- One of four columns between a robot's deck and its top plate, which carries a mast with goods and a screen.
- Datum: the deck's upper face. The top plate's underside lies 176 mm above it.
- An M5 screw enters each end on the axis: 8 mm deep from below, 9 mm from above.
- Just under the top plate the column passes through a 14.5 mm hole in a plastic ring.
- A push at the screen that just tips the robot puts 64 N along a column and 9 N across it.
- Fitters tighten the screws with hand tools, one end at a time.
- Dry indoor air, inside the covers.
- 4,000 a year.

Tightening the first screw would spin a round column, so this one is hexagon bar, 12 mm across flats, and a spanner holds it. Across its corners it measures 13.9 mm, which passes the ring's hole with 0.3 mm to spare on each side.

The load is small. With both ends clamped, 9 N across gives 9 × 88 = 790 N mm. On about 148 mm³ at the tapped and turned-down end that is 5.3 MPa, and the 64 N along the post adds less than 1 MPa. Aluminium is ample, and needs no coating indoors.

The bar is faced to 176 mm and tapped M5 from both ends. The threads are 12 mm deep, so neither screw bottoms before it clamps. The hexagon's corners are turned down at the ends, which leaves a round face on each plate.

CAD program (FreeCAD, mm):

```python
"""Upper post."""

import math

import FreeCAD as App
import Part
from FreeCAD import Vector

RING_TOP = 301
POST_D = 12
PLATE_T = 4
DECK_Z = 121
DECK_TOP = DECK_Z + PLATE_T
SPIGOT_D = 7


def turned(points):
    """A body of revolution about the z axis, from (radius, height) points."""
    section = Part.makePolygon([Vector(r, 0, z) for r, z in points + points[:1]])
    return Part.Face(section).revolve(Vector(0, 0, 0), Vector(0, 0, 1), 360)


UPPER_POST = (RING_TOP - DECK_TOP, POST_D, 5, 12)


def post_end(flats, spigot):
    """(radius, depth) of the turned end of a hexagon post."""
    r = (SPIGOT_D - 0.1) / 2
    return ([(r - 0.4, 0), (r, 0.4), (r, spigot)] if spigot else []) + [(flats / 2 - 0.2, spigot), (flats / 2 + 1.3, spigot + 0.9)]


def make_hexagon_post(length, flats, thread, depth, spigot=0):
    """A spanner holds it against its screws. Its shoulders lie at z = 0 and at its length. Spigots beyond them are optional, and this post has none."""
    end = [(0, 0), *post_end(flats, spigot)]
    post = hexagon(flats, -spigot).extrude(Vector(0, 0, length + 2 * spigot))
    post = post.common(turned([(r, z - spigot) for r, z in end] + [(r, length + spigot - z) for r, z in end[::-1]]))
    for z, way in ((-spigot, 1), (length + spigot, -1)):
        post = post.cut(Part.makeCylinder(thread / 2, depth, Vector(0, 0, z), Vector(0, 0, way)))
    return post


def hexagon(flats, z=0):
    r = flats / 2 / math.cos(math.radians(30))
    corners = [Vector(r * math.cos(math.radians(a)), r * math.sin(math.radians(a)), z) for a in range(0, 360, 60)]
    return Part.Face(Part.makePolygon(corners + corners[:1]))


result = make_hexagon_post(*UPPER_POST)
Part.show(result)
```
